An engineer levels a wafer lift's platform from below with finger and thumb, turning three upright screws. Each screw needs a knob on its lower end, which is the datum.

- The screw's end is 5.98 across and 6 high. Above it the M10 thread begins with a flat shoulder and a root radius of 0.5.
- A flat on that end lies 2.6 from the axis and runs from 0 to 5.
- A lock nut, 17 across, comes down to 9.5 at the highest setting and must stay within reach of the fingers.
- At one screw a casting's wall stands 26 from the axis.
- Turning takes up to 0.1 N m, and the knob may not slip on the screw.
- The knob goes on last, from below, and must come off again.
- It is wiped with isopropanol and may not shed flakes. The lifts need 450 a year.

The knob must give grip in little room and lock to a plain flat. A disc 16 across and 6 high does both. At 0.1 N m each finger pushes with 100 / 16 = 6 N, and 26 − 8 = 18 stays free beside the casting. Its top ends level with the screw's shoulder, which leaves at least 3.5 below the lock nut.

The rim has 30 fine grooves for grip, and both edges are chamfered 0.6 so they don't cut fingers.

The 6 mm bore is reamed to slide on. A 0.5 lead-in at its upper mouth helps it over the screw's end and clears the root radius, so the knob seats on the shoulder.

An M3 hole enters from the side at mid height, over the flat. From flat to rim is 8 − 2.6 = 5.4, so a set screw 5 long stays below the grip.

Brass C360 turns, knurls and taps cleanly. Nickel plating protects it from handling and wiping.

The part in CadQuery (millimetres):

```python
"""Levelling knob."""

import math

import cadquery as cq

LEAD_IN = 0.5
KNOB_D = 16
KNOB_T = 6
KNURLS = 30
KNURL_CUT, KNURL_CHAMFER = 0.45, 0.6
KNOB_BORE = 6


def knurled_disc(d, t):
    return (
        cq.Workplane("XY")
        .circle(d / 2)
        .extrude(t)
        .edges("%CIRCLE")
        .chamfer(KNURL_CHAMFER)
        .cut(
            cq.Workplane("XY")
            .polarArray(d / 2, 0, 360, KNURLS)
            .polygon(4, KNURL_CUT * math.sqrt(2))
            .extrude(t)
        )
    )


# An H7 bore with a lead-in.
knob = (
    knurled_disc(KNOB_D, KNOB_T)
    .faces(">Z")
    .workplane(origin=(0, 0, KNOB_T))
    .cskHole(KNOB_BORE, KNOB_BORE + 2 * LEAD_IN, 90, depth=KNOB_T)
)
knob = knob.cut(
    cq.Workplane("YZ", origin=(0, 0, KNOB_T / 2)).circle(3 / 2).extrude(KNOB_D / 2)
)

result = knob
```
